Rod of a small oil-filled shock absorber for a model car. Heights are measured up from the top face of the rod end.

- Rod end: M2 thread, 4.6 mm deep
- A 1.2 mm spring cup lies on the rod end
- Above it slides the body's cap, 6.5 mm tall with its cover; guide hole 2.03 mm
- The cap holds an O-ring whose fitted hole is 1.75 mm; the rod is pushed through it from below, with its upper end first
- Piston: 1.6 mm thick, 2.1 mm hole, held between two 0.4 mm E-clips (DIN 6799, size 1.5)
- Stroke 8 mm or more; the bore ends 22 mm above the cap's underside
- Cup and cap take hard landings; the rod bears the oil's drag, and under 2 N of spring at full extension
- It must slide freely and not leak
- 120,000 a year

The load is light, so the seal decides this part. The rod is 2 mm stainless 303, ground to run in the 2.03 mm guide and the ring.

Everything on the upper end has to pass the O-ring without cutting it. The tip tapers at 30° to 1.5 mm, under the ring's 1.75 mm hole. The edges of both clip grooves are broken 0.1 mm deep at the same angle, which still leaves the clips a 0.15 mm shoulder.

The lower clip sits 16.6 mm above the rod end: 1.2 for the cup, 6.5 for the cap, and 8.9 of stroke. The second clip follows above the piston. The rod ends at 20 mm, so at full compression it stands 18.8 mm above the cap's underside, short of the bore's end at 22.

Below, 4 mm of M2 thread holds by friction in the rod end.

Both ends are turned from cut wire, then the rod is ground and tumbled so that no burr meets the seal.

CAD program (FreeCAD, mm):

```python
"""Shock shaft. z = 0 is its lower end, 4 mm below the top face of the rod end; +z is up."""

from math import radians, tan

import FreeCAD as App
import Part
from FreeCAD import Vector

PIN_D = 2
SHAFT_L = 24
CLIP_AT = 20.6
CLIP_T = 0.4
PISTON_T = 1.6

CLIP_GROOVE = (1.5, 0.5)  # DIN 6799 size 1.5: diameter, width
CLIP_GROOVES = (CLIP_AT, CLIP_AT + CLIP_T + PISTON_T + 0.1)
SEAL_LEAD, SHAFT_TIP_D, GROOVE_BREAK = 30, 1.5, 0.1  # the piston end and the edges of the grooves pass the O-ring on lead-ins of this angle

(d, w), slope = CLIP_GROOVE, tan(radians(SEAL_LEAD))
lip, ramp, tip = 1 - GROOVE_BREAK, GROOVE_BREAK / slope, (PIN_D - SHAFT_TIP_D) / 2 / slope
grooves = [
    (r, z - 0.05 + h)
    for z in CLIP_GROOVES
    for r, h in [(1, -ramp), (lip, 0), (d / 2, 0), (d / 2, w), (lip, w), (1, w + ramp)]
]

profile = [(0, 0), (0.8, 0), (1, 0.2), *grooves, (1, SHAFT_L - tip), (SHAFT_TIP_D / 2, SHAFT_L), (0, SHAFT_L), (0, 0)]
face = Part.Face(Part.makePolygon([Vector(r, 0, z) for r, z in profile]))
result = face.revolve(Vector(0, 0, 0), Vector(0, 0, 1), 360)

Part.show(result)
```
